The hinge pin for a nylon latch on small pruning shears goes through the latch's fork, 8.5 mm thick overall, and through a 3 mm aluminium tongue between its cheeks. All the holes are 3.2 mm. A wave washer in the fork pushes the cheeks apart with 60 N for the life of the tool, and the pin must hold them without crushing the nylon or clamping the fork tight. The latch swings 75° and pulls across the pin with only 6 N. The front end shows and is touched by fingers; the tool gets wet. The pin is fitted once and never removed. 100,000 are needed each year.

It is fitted once and must hold both cheeks, so a headed pin with a tail formed in place is enough. Cold-headed C10C is soft enough to roll over, and nickel plating protects the visible end.

The shank is 3.0 mm, which turns freely in the 3.2 mm holes. The domed head is 6.5 mm across and 1.3 mm high. Its rim stands 0.5 mm off the latch, where a square edge could catch a finger, so the heading die rounds that edge to a 0.3 mm radius. The tail is hollow, with a 2 mm bore, so its 0.5 mm wall rolls outward at low force; a solid tail would have to be hammered down against the nylon.

Rolled, the tail is 4.8 mm across and 0.6 mm high. It bears on 10 mm² round the hole, so 60 N gives 6 MPa, which the nylon can hold for years. The tail is rolled to a fixed 8.5 mm under the head, so the washer sets the friction and not the riveting force.

The part in FreeCAD (millimetres):

```python
"""Rivet."""

import math

import FreeCAD as App
import Part
from FreeCAD import Vector

LATCH_T = 8.5
RIVET_HEAD_D, RIVET_HEAD_H, RIVET_DOME_D, RIVET_RIM = 6.5, 1.3, 5.5, 0.5
RIM_R = 0.3  # fingers touch the rim's edge
RIVET_D = 3
CLINCH_D = 4.8
CLINCH_H = 0.6
RIVET_BORE, RIVET_FLOOR = 2, 1 - LATCH_T  # the hollow in its tail
ROLL_R = 0.5

dome_h = RIVET_HEAD_H - RIVET_RIM
dome_r = ((RIVET_DOME_D / 2) ** 2 + dome_h**2) / (2 * dome_h)
half_angle = math.asin(RIVET_DOME_D / 2 / dome_r) / 2
dome_mid = Vector(dome_r * math.sin(half_angle), 0, RIVET_HEAD_H - dome_r * (1 - math.cos(half_angle)))
tail = -LATCH_T - CLINCH_H


def lines(*points):
    return Part.makePolygon([Vector(x, 0, z) for x, z in points]).Edges


def quarter(start, end, center):
    a, b, c = (Vector(x, 0, z) for x, z in (start, end, center))
    mid = c + (a + b - c * 2) * math.sqrt(0.5)
    return [Part.Arc(a, mid, b).toShape()]


dome = Part.Arc(Vector(0, 0, RIVET_HEAD_H), dome_mid, Vector(RIVET_DOME_D / 2, 0, RIVET_RIM)).toShape()

rim_start = (RIVET_HEAD_D / 2 - RIM_R, RIVET_RIM)
rim_end = (RIVET_HEAD_D / 2, RIVET_RIM - RIM_R)
# the rolled tail
outer_start = (CLINCH_D / 2, tail + ROLL_R)
outer_end = (CLINCH_D / 2 - ROLL_R, tail)
inner_start = (RIVET_BORE / 2 + ROLL_R, tail)
inner_end = (RIVET_BORE / 2, tail + ROLL_R)
floor_start = (RIVET_BORE / 2, RIVET_FLOOR - ROLL_R)
floor_end = (RIVET_BORE / 2 - ROLL_R, RIVET_FLOOR)

edges = [dome]
edges += lines((RIVET_DOME_D / 2, RIVET_RIM), rim_start)
edges += quarter(rim_start, rim_end, (RIVET_HEAD_D / 2 - RIM_R, RIVET_RIM - RIM_R))
edges += lines(
    rim_end,
    (RIVET_HEAD_D / 2, 0),
    (RIVET_D / 2, 0),
    (RIVET_D / 2, -LATCH_T),
    (CLINCH_D / 2, -LATCH_T),
    outer_start,
)
edges += quarter(outer_start, outer_end, (CLINCH_D / 2 - ROLL_R, tail + ROLL_R))
edges += lines(outer_end, inner_start)
edges += quarter(inner_start, inner_end, (RIVET_BORE / 2 + ROLL_R, tail + ROLL_R))
edges += lines(inner_end, floor_start)
edges += quarter(floor_start, floor_end, (RIVET_BORE / 2 - ROLL_R, RIVET_FLOOR - ROLL_R))
edges += lines(floor_end, (0, RIVET_FLOOR), (0, RIVET_HEAD_H))

rivet = Part.Face(Part.Wire(edges)).revolve(Vector(0, 0, 0), Vector(0, 0, 1), 360)

result = rivet
Part.show(result)
```
